A wiring loom has to pass a belt-driven lift lengthwise without touching it. There are two level supports, one 8 mm wide and one 60 mm wide, each with an M4 thread in its middle, 417 mm apart. Parallel to the line through the threads, 16 mm to one side, stands a steel rib that rises 30 mm above the supports. Along the gap it has four 9 mm holes for cable ties, 100 mm apart and 14 mm above the supports. On the other side the lift's pulleys come as near as 24 mm, and their belts run between 8 and 39 mm above the supports. The loom is a handful of leads, 4 to 9 mm thick, well under 1 kg in all. It is laid in from above. Dry indoor use, with vibration from driving; 400 a year for left and right sides.

The rib is already one wall of a channel, so I add only a floor and the wall toward the belts. That makes an angle with one bend, laser-cut from 1.5 mm 5052 aluminium and left bare.

- **Floor:** 30 mm wide. It ends 1 mm from the rib and leaves about 9 mm to the pulleys.
- **Wall:** 50 mm high, past the belts' upper edge at 39 mm, so no lead that lies in the channel can lean over into them. About 15 mm of slack would let a lead bow up over the wall as the vehicle shakes, so the loom must be tied to the rib through its four holes.
- **Length:** 431 mm, which is 7 mm beyond each screw.

The channel is open at the top along its whole length, so finished leads with their plugs can be laid in. The upright wall also stiffens the floor over the gap between the supports.

One M4 screw at each end, in a 4.5 mm hole, holds it. The angle has the same section from end to end, so turned end for end it serves the other side.

CAD program (CadQuery, mm):

```python
"""Cable trough. With the long rib it makes a channel that takes a loom past the lift; its wall faces the belts."""

import cadquery as cq

TUBE_Y = 220
BAY_RIB_Y = -197
TROUGH_W = 30
TROUGH_H = 50
TROUGH_T = 1.5
TROUGH_PITCH = TUBE_Y - BAY_RIB_Y
CLEAR = {3: 3.4, 4: 4.5, 5: 5.5, 6: 6.6, 8: 9, 10: 11}

left = -TROUGH_W / 2
right = TROUGH_W / 2
bend = 2 * TROUGH_T  # outside radius; the inside radius is TROUGH_T

trough = (
    cq.Workplane("XZ")
    .moveTo(left, TROUGH_H)
    .lineTo(left, bend)
    .tangentArcPoint((left + bend, 0), relative=False)
    .lineTo(right, 0)
    .lineTo(right, TROUGH_T)
    .lineTo(left + bend, TROUGH_T)
    .tangentArcPoint((left + TROUGH_T, bend), relative=False)
    .lineTo(left + TROUGH_T, TROUGH_H)
    .close()
    .extrude(TROUGH_PITCH / 2 + 7, both=True)
    .copyWorkplane(cq.Workplane("XY", origin=(0, 0, TROUGH_T)))
    .pushPoints([(0, side * TROUGH_PITCH / 2) for side in (-1, 1)])
    .hole(CLEAR[4])
)

result = trough
```
